Two of these walls, one at each side, hold the deck of a benchtop instrument 224 mm above its 12 mm base. With x from the instrument's centreline, y forward from the back panel's inner face and z up from the base, M3 screws come through base and deck at (131, 329), (131, 347), (117, 384) and (124, 18), M4 screws tie base and cross beam at (124, 152), and the back panel takes M4 screws at x = 122, z = 52 and 172. A circuit board stands inside, out to x = 85; the covers' walls begin at x = 138, with screw lugs from x = 129 between y = 294 and 310 and from x = 120 beyond y = 399; a 6 mm cable bundle comes down through the deck at (122, 86), outside the right wall, and has to pass in through that wall; each wall holds five cable bundles and bears half of a 75 N push along y, 396 mm above its top; 400 a year.

Base, deck and back panel all lie square to the wall and are screwed to it, so I bend one 2 mm steel sheet along three edges. It is laser-cut and zinc plated, and needs no tooling of its own.

The flanges turn outward, because 30 mm tabs turned inward would reach under the circuit board. Top and bottom are split into three tabs, 70, 30 and 40 mm long, which leaves the covers' lugs free. Pressed-in nuts take the M3 and rear M4 screws, so nobody has to hold a nut in there. The middle tabs have plain 4.5 mm holes.

The push gives 37.5 N × 620 mm / 311 mm = 75 N at the lower rear screw. That bends its tab with 75 × 17 / 26.7 = 48 MPa, which is low for this steel.

Everything is symmetrical about mid-height, so the same piece turned over serves the other side. Two windows of 130 × 120 mm save about 0.5 kg. The rear one also lets in the bundle that comes down between the middle and rear tabs. Pairs of slots leave 5 mm bridges for cable ties.

The part in CadQuery (millimetres):

```python
"""Frame wall."""

import math
import cadquery as cq

RIGHT = (1, 0, 0)
BACK = (0, 1, 0)
CLEAR = {2: 2.4, 3: 3.4, 4: 4.5}
CLINCH = {3: (4.2, 6.3, 1.5), 4: (5.4, 7.9, 2)}  # self-clinching nuts: shank, body, height


def grid(xs, ys):
    return [(x, y) for y in ys for x in xs]


def span(size, middle=0):
    return middle - size / 2, middle + size / 2


REAR = 242
BASE, DECK = (18, 30), (254, 258)
WALL_X, SHEET, WALL_TABS = 107, 2, ((-150, -80), (73, 103), (190, 230))  # the middle tabs carry the beam
WALL_SCREWS = [(131, -89), (131, -107), (117, -144), (124, 222)]
BACK_SCREWS = [(122, 82), (122, 202)]
TIE_SLOT, TIE_BRIDGE = (8, 4), 9  # two slots so far apart leave a bridge for a cable tie
WALL_TIES = grid([35], (-40, 0, 40)) + [(y, z) for y in (120, 35, -70) for z in (80, -80)]
BEAM_Y = 88
BEAM_FEET = [(124, BEAM_Y)]


def flange(root, out, rise, width, height, t):
    """A square bend of inner radius t, from the middle of a sheet's edge on its inner face."""
    c = math.sqrt(0.5)
    normal = cq.Vector(*out).cross(cq.Vector(*rise))
    return (
        cq.Workplane(cq.Plane(origin=root, xDir=out, normal=normal))
        .moveTo(0, -t)
        .threePointArc((2 * t * c, t - 2 * t * c), (2 * t, t))
        .lineTo(2 * t, height)
        .lineTo(t, height)
        .lineTo(t, t)
        .threePointArc((t * c, t - t * c), (0, 0))
        .close()
        .extrude(width / 2, both=True)
    )


def make_frame_wall():
    """Built about its middle height; turned over, it is the left wall too.

    Here y runs rearward, and the back panel's inner face is at y = 240.
    BASE, DECK and BACK_SCREWS count heights from the bench, 30 below the base's top.
    """
    half, front, rear = (DECK[0] - BASE[1]) / 2, WALL_TABS[0][0], REAR - SHEET
    wall = (
        cq.Workplane("XY")
        .box(SHEET, rear - 2 * SHEET - front, 2 * half - 4 * SHEET, centered=(False, False, True))
        .translate((WALL_X - SHEET, front, 0))
    )
    for ys in WALL_TABS:
        for side in (1, -1):
            root = (WALL_X, sum(ys) / 2, side * (half - 2 * SHEET))
            wall = wall.union(flange(root, (0, 0, side), RIGHT, ys[1] - ys[0], 30, SHEET))
    wall = wall.union(flange((WALL_X, rear - 2 * SHEET, 0), BACK, RIGHT, 2 * half - 30, 25, SHEET))

    sheet = cq.Workplane("YZ", origin=(WALL_X, 0, 0))
    windows = (
        sheet.pushPoints([(-50, 0), (120, 0)])
        .rect(130, 120)
        .extrude(-SHEET)
        .edges("|X")
        .fillet(12)
    )
    tie_slots = (
        sheet.pushPoints([(y, z) for y, middle in WALL_TIES for z in span(TIE_BRIDGE, middle)])
        .slot2D(*TIE_SLOT)
        .extrude(5, both=True)
    )
    wall = wall.cut(windows).cut(tie_slots)

    # through the upper and lower tabs alike
    screws = cq.Workplane("XY").pushPoints(WALL_SCREWS).circle(CLINCH[3][0] / 2).extrude(half, both=True)
    feet = cq.Workplane("XY").pushPoints(BEAM_FEET).circle(CLEAR[4] / 2).extrude(half, both=True)
    back_screws = (
        cq.Workplane("XZ", origin=(0, rear, 0))
        .pushPoints([(x, z - BASE[1] - half) for x, z in BACK_SCREWS])
        .circle(CLINCH[4][0] / 2)
        .extrude(SHEET)
    )
    return wall.cut(screws).cut(feet).cut(back_screws)


result = make_frame_wall()
```
